One side of a motor coil has to be insulated from its steel tooth and from the coil next door, which may belong to another phase of a 200 V drive. The tooth's flank lies 4.5 mm from its centre plane and runs from 31 to 51.5 mm from the motor's axis, with 0.5 mm corner radii; the stack is 90 mm long. The nearest wires, 1.46 mm thick, are centred 5.5 mm from that same plane. The slot's middle plane stands at 15° to the tooth, and the finished coil comes within 0.5 mm of it. The slot is wide open while the coil is wound and closes afterwards. The winding may average 131 °C. We use 240,000 a year.

Between the flank and the first wire there is 5.5 − 4.5 − 0.73 = 0.27 mm, so the sheet can be 0.25 mm thick. Aramid paper stands the heat, and is cut with a steel-rule die and creased hot.

The liner covers the underside of the tooth's tip, the flank and the yoke. Its last panel is a flap that stays open during winding and is then folded down over the coil, 0.03 mm short of the slot's middle plane. With the neighbour's flap, two thicknesses part the coils.

It is 95 mm long, so it stands 2.5 mm beyond the stack at each end. Creepage from wire to iron is then 2.5 mm plus the paper's own 0.25 mm. The folds have a 0.5 mm outside radius to lie in the steel's corners.

The part in build123d (millimetres):

```python
"""Slot liner. Wraps one side of a coil. Its flap is folded down after winding, and parts the coil from its neighbour."""

import math
from build123d import *

SLOTS = 12
SHEET = 0.5
SHEETS = 180
STACK = SHEET * SHEETS
TOOTH_W = 9
TOOTH_FROM, TOOTH_TO = 31, 51.5
SLOT_CORNER = 0.5
LINER_T, LINER_OVER, FLAP_PLAY = 0.25, 2.5, 0.03


def lean(height, degrees):
    return height * math.tan(math.radians(degrees))


def slot_corners(inset=0):
    """Corners of the half slot beside the tooth that lies along x: under its tip, at the yoke, and in the slot's middle."""
    return [(TOOTH_FROM + inset, TOOTH_W / 2 + inset), (TOOTH_TO - inset, TOOTH_W / 2 + inset), beside_middle(TOOTH_TO - inset, inset)]


def beside_middle(x, gap):
    """The place at x along the tooth that lies gap short of the slot's middle plane."""
    return x, lean(x, 180 / SLOTS) - gap / math.cos(math.pi / SLOTS)


def liner_line(inset):
    """The liner's fold line, so far inside the iron: under the tooth's tip, along flank and yoke, and back over the coil."""
    root, yoke, middle = slot_corners(inset)
    return [(root[0], lean(TOOTH_FROM, 180 / SLOTS) - LINER_T), root, yoke,
            beside_middle(middle[0], inset + FLAP_PLAY), beside_middle(TOOTH_FROM + 2 * LINER_T + lean(inset, 180 / SLOTS), inset + FLAP_PLAY)]


with BuildPart() as liner:
    with BuildSketch():
        with BuildLine():
            FilletPolyline(*liner_line(0), radius=SLOT_CORNER)
            FilletPolyline(*liner_line(LINER_T), radius=SLOT_CORNER - LINER_T)
            for end in (0, -1):
                Line(liner_line(0)[end], liner_line(LINER_T)[end])
        make_face()
    extrude(amount=STACK / 2 + LINER_OVER, both=True)

result = liner.part
```
